Crews lock a drone's plug-in arm with this ring, by hand and often in gloves; 900 a year. It should stay on the arm when undone, and rain must not reach the contacts inside.

Zero is the joint face, outward positive. The arm is a 35 mm tube. The plug on its end has a flange 39.8 mm across, from 0 to 2.5 mm. The socket has an M42 x 1.5 male thread from 0 to -8 mm, then a groove 40 mm across with an O-ring of 1.5 mm cord, then a plain 42.2 mm body. A larger flange begins at -16 mm. The plug takes the arm's bending; the ring keeps the faces closed against vibration.

Vibration and gloves set the two main demands: it must not creep loose, and it must turn easily. Two O-rings help with the first, but their drag works against the second, so they and the thread are greased. A skirt 8 mm long, 42.64 mm in bore, squeezes the socket's ring by 12 %, which seals the thread and brakes the collar. A 2 mm groove inside the lip holds a second ring on the arm at the same squeeze. More would hide the feel of the faces clamping.

The 5 mm lip has a 35.6 mm bore. It slides on the arm but cannot pass the 39.8 mm flange, so the collar is captive. Seven millimetres of thread means about five turns.

Outside it is 48 mm across and 23 mm long, ending 0.5 mm short of the socket's flange. Twenty flutes, 1 mm deep, give grip. It is turned and threaded from 6061 bar, the flutes are milled, and anodising protects the thread from wear.

The model, in build123d:

```python
"""Collar."""

from build123d import *

THREAD_D = 42
GROOVE_D = 40
CORD = 1.5
RING_SQUEEZE = 0.12  # of the two greased O-rings at the collar, so that a hand feels it clamp
SPIGOT_FLANGE = 2.5
COLLAR_D, COLLAR_L, COLLAR_LIP, COLLAR_BORE, COLLAR_SKIRT, COLLAR_RELIEF = 48, 23, 5, 35.6, 8, (42.4, 3)
GLAND_L = 2  # the groove for the O-ring on the arm lies in the middle of the lip
COLLAR_TOP = SPIGOT_FLANGE + COLLAR_LIP
FLUTES, FLUTE_D, FLUTE_DEPTH, FLUTE_L = 20, 6, 1, 15
LEAD = 0.5  # lead-in chamfers
ARM_D = 35
COLLAR_SKIRT_D, GLAND_D = (d + 2 * CORD * (1 - RING_SQUEEZE) for d in (GROOVE_D, ARM_D))


def half_section(*points):
    """A section of (radius, z) to revolve about Z."""
    with BuildSketch(Plane.XZ) as sketch:
        with BuildLine():
            Polyline(points, close=True)
        make_face()
    return sketch.sketch


r, foot, (relief_d, relief), gland = COLLAR_D / 2, COLLAR_TOP - COLLAR_L, COLLAR_RELIEF, SPIGOT_FLANGE + (COLLAR_LIP - GLAND_L) / 2
with BuildPart() as part:
    revolve(half_section(
        (r - LEAD, foot), (r, foot + LEAD), (r, COLLAR_TOP - 1), (r - 1, COLLAR_TOP), (COLLAR_BORE / 2, COLLAR_TOP), (COLLAR_BORE / 2, gland + GLAND_L),
        (GLAND_D / 2, gland + GLAND_L), (GLAND_D / 2, gland), (COLLAR_BORE / 2, gland), (COLLAR_BORE / 2, SPIGOT_FLANGE),
        (relief_d / 2, SPIGOT_FLANGE), (relief_d / 2, SPIGOT_FLANGE - relief), (THREAD_D / 2, SPIGOT_FLANGE - relief), (THREAD_D / 2, foot + COLLAR_SKIRT),
        (COLLAR_SKIRT_D / 2, foot + COLLAR_SKIRT), (COLLAR_SKIRT_D / 2, foot + LEAD), (COLLAR_SKIRT_D / 2 + LEAD, foot)), Axis.Z)
    with BuildSketch(Plane.XY.offset(COLLAR_TOP)):
        with PolarLocations(r - FLUTE_DEPTH + FLUTE_D / 2, FLUTES):
            Circle(FLUTE_D / 2)
    extrude(amount=-FLUTE_L, mode=Mode.SUBTRACT)

result = part.part
```
